In a hand pump for bicycle shocks, one rubber ring on the piston must act as both the seal and the inlet valve.

- Bore: 10 mm, smooth aluminium.
- Ring: nitrile, 6.5 mm bore, 2 mm cord, greased. Friction drags it backwards against each stroke.
- Pushing: the ring seals 20.7 bar ahead of the piston.
- Pulling: air from behind the piston must pass the ring into the chamber ahead.
- Air trapped ahead of the ring is lost delivery, so that space should be small.
- Rod: 6 mm, with an M4 stud 8 mm long that enters from behind. The joint is tightened with a blade from the front.
- Axial load: 200 N each way. Room: 16.5 mm along the bore, from the rod's shoulder to the check valve ahead when the pump is closed; the handle's bumper gives 0.8 mm of it away at 200 N.
- Output: 50,000 a year.

The ring needs two positions, so its groove is 4.5 mm wide and has two depths.

At the rear the root is 6.6 mm across. That leaves 1.7 mm for the 2 mm cord, a 15% squeeze, and the ring seals against root and rear flank when the piston is pushed. At the front the root drops to 5.4 mm. There the gap is 2.3 mm, so the ring hugs only the bore and air passes beneath it. A ramp joins the two, and the ring climbs it as the stroke reverses.

A slot 1.5 mm wide and 2.3 mm deep crosses the front. It cuts through the 1.5 mm flange into the groove's floor, so the ring cannot close the air's way, and it takes the tightening blade. Flange and slot are small because their free space traps air.

The body is 9.8 mm across and 15 mm long, turned from free-cutting brass, which runs well in an aluminium bore. The M4 hole is blind, so no air leaks along the thread.

The part in FreeCAD (millimetres):

```python
"""Piston."""

import math
import FreeCAD as App
import Part
from FreeCAD import Vector

LEAD = 0.5
STUD_D = 4
STUD_PITCH = 0.7
STUD_TAP_L = 9.2
STUD_DRILL_L = 10.3
PISTON_D = 9.8
PISTON_L = 15
FLANGE_L, GROOVE_W, GROOVE_D = 1.5, 4.5, 6.6  # the ring floats in the groove, and seals at its rear
SLACK_D, RAMP_FROM, RAMP_TO = 5.4, 3.1, 4.3  # at the groove's front the ring hugs only the bore, and air passes under it
SLOT_W, SLOT_L = 1.5, 2.3  # lets that air through the flange


def turned(*points):
    """Solid turned about z, from a half section through points (diameter, z)."""
    half = [Vector(d / 2, 0, z) for d, z in points]
    face = Part.Face(Part.makePolygon(half + half[:1]))
    return face.revolve(Vector(0, 0, 0), Vector(0, 0, 1), 360)


def point_length(d):
    return d / 2 / math.tan(math.radians(59))


def tapped(z, way, d, tap_l, drill_d, drill_l):
    """A blind tapped hole that ends in the drill's point."""
    depths = [(0, 0), (d, 0), (d, tap_l), (drill_d, tap_l), (drill_d, drill_l), (0, drill_l + point_length(drill_d))]
    return turned(*[(across, z + way * depth) for across, depth in depths])


piston = turned(
    (0, 0),
    (PISTON_D - 2 * LEAD, 0),
    (PISTON_D, LEAD),
    (PISTON_D, FLANGE_L),
    (SLACK_D, FLANGE_L),
    (SLACK_D, RAMP_FROM),
    (GROOVE_D, RAMP_TO),
    (GROOVE_D, FLANGE_L + GROOVE_W),
    (PISTON_D, FLANGE_L + GROOVE_W),
    (PISTON_D, PISTON_L - LEAD),
    (PISTON_D - 2 * LEAD, PISTON_L),
    (0, PISTON_L),
)

stud_hole = tapped(PISTON_L, -1, STUD_D, STUD_TAP_L, STUD_D - STUD_PITCH, STUD_DRILL_L)
slot = Part.makeBox(2 * PISTON_D, SLOT_W, SLOT_L, Vector(-PISTON_D, -SLOT_W / 2, 0))

result = piston.cut(stud_hole).cut(slot)
Part.show(result)
```
